Carry an upright sensor board on a servo horn, so that the two sweep 90° to each side together. Datum: the pan axis at the horn's top face; y to the rear, z up.

- Horn: pilot holes for 1.7 mm tapping screws at x ±8.5, y 0. Its centre screw, with a 3.5 mm head, is driven from above after everything else is on the horn.
- Board: four M2 screws at x ±20.5, z 24 and 41. They run through spacers whose rear faces lie at y −7.5; the board's back is 2 mm further forward.
- On the board's back, a cable socket 9.9 mm wide reaches y −3.5, between z 27 and 31.5. Its plug goes in from the rear. A pin header 10.2 mm wide reaches y −7, between z 20 and 22.5.

Keep within 30 mm of the axis. The whole head weighs under 20 g, and a hand that stops it meets 0.15 N m. 2,000 a year, no moulds.

A horizontal face on the horn and an upright one for the board make an angle. One acrylic plate, 2.5 mm thick, is laser cut flat and bent hot over a form. That saves a screwed corner in the moving head. The inner radius is 2.5 mm, equal to the thickness.

The upright is 46 mm wide and reaches z 45, which leaves 1.35 mm beside the board's screw holes. A window of 24 × 22 mm lets the socket, its plug and the header through.

The flange is 37 mm wide and ends 11 mm behind the axis. Its edges run in along the bend from the upright's width. Two 2 mm holes take the tapping screws, which see 0.15 / 0.017 = 9 N each at stall. A 4.4 mm hole on the axis passes the centre screw's head. Its edge lies 0.3 mm from the start of the bend, so the heated strip must be kept narrow there.

The model, in CadQuery:

```python
"""Sensor bracket."""

from math import pi, sin, cos, radians
import cadquery as cq

SHEET = 2.5
CORNER = 3
M2_CUT = 2.3
M2 = 2
HORN_SCREW_X = 8.5
BRACKET_W = 46
BRACKET_H, BRACKET_FRONT, BEND_R, BEND_K = 45, 7.5, 2.5, 0.38
FLANGE_W, FLANGE_REAR, HORN_ACCESS = 37, 11, 4.4
BRACKET_WINDOW_W, BRACKET_WINDOW_Z = 24, (-13.5, 8.5)  # from SENSOR_RISE, the middle of the board's screw holes
BEND_Y = BEND_R + SHEET - BRACKET_FRONT
BEND_ARC = pi / 2 * (BEND_R + BEND_K * SHEET)
TAPER = (BRACKET_W - FLANGE_W) / 2  # 45 degrees in the flat
BOARD_R = 1
SENSOR_HOLES = (41, 17)
SENSOR_RISE = 32.5  # above the horn


def bracket_flange():
    """What lies on the horn, behind the bend."""
    return (
        cq.Workplane("XY")
        .moveTo(0, (BEND_Y + FLANGE_REAR) / 2)
        .rect(FLANGE_W, FLANGE_REAR - BEND_Y)
        .extrude(SHEET)
        .edges("|Z and >Y")
        .fillet(CORNER)
        .faces(">Z")
        .workplane(origin=(0, 0, 0))
        .hole(HORN_ACCESS)
        .pushPoints([(-HORN_SCREW_X, 0), (HORN_SCREW_X, 0)])
        .hole(M2)
    )


def bracket_upright():
    """What stands above the bend."""
    window = (
        cq.Workplane("XZ", origin=(0, -BRACKET_FRONT, SENSOR_RISE))
        .moveTo(0, sum(BRACKET_WINDOW_Z) / 2)
        .rect(BRACKET_WINDOW_W, BRACKET_WINDOW_Z[1] - BRACKET_WINDOW_Z[0])
        .extrude(-SHEET)
        .edges("|Y")
        .fillet(BOARD_R)
    )
    return (
        cq.Workplane("XZ", origin=(0, -BRACKET_FRONT, 0))
        .moveTo(0, (BRACKET_H + BEND_R + SHEET) / 2)
        .rect(BRACKET_W, BRACKET_H - BEND_R - SHEET)
        .extrude(-SHEET)
        .edges("|Y and >Z")
        .fillet(CORNER)
        .faces("<Y")
        .workplane(origin=(0, 0, SENSOR_RISE))
        .rarray(*SENSOR_HOLES, 2, 2)
        .hole(M2_CUT)
        .cut(window)
    )


def bend_section(angle):
    """A workplane across the bend: x along its axis, y outward from it."""
    a = radians(angle)
    return cq.Workplane(
        cq.Plane(origin=(0, BEND_Y, BEND_R + SHEET), xDir=(1, 0, 0), normal=(0, sin(a), -cos(a)))
    )


middle = BEND_R + SHEET / 2
bracket = bend_section(0).moveTo(0, middle).rect(BRACKET_W, SHEET).revolve(90, (0, 0), (1, 0))

for side in (-1, 1):  # the edges run in along the bend, to the flange's width
    sections = []
    for part in (0, 0.25, 0.5, 0.75, 1):
        section = (
            bend_section(90 * part * TAPER / BEND_ARC)
            .moveTo(side * (BRACKET_W / 2 + TAPER * (1 - part)), middle)
            .rect(2 * TAPER, SHEET + 1)
        )
        sections.append(section.val())
    bracket = bracket.cut(cq.Workplane(obj=cq.Solid.makeLoft(sections)))
    bracket = bracket.cut(section.revolve(90, (0, 0), (1, 0)))

result = bracket.union(bracket_flange()).union(bracket_upright())
```
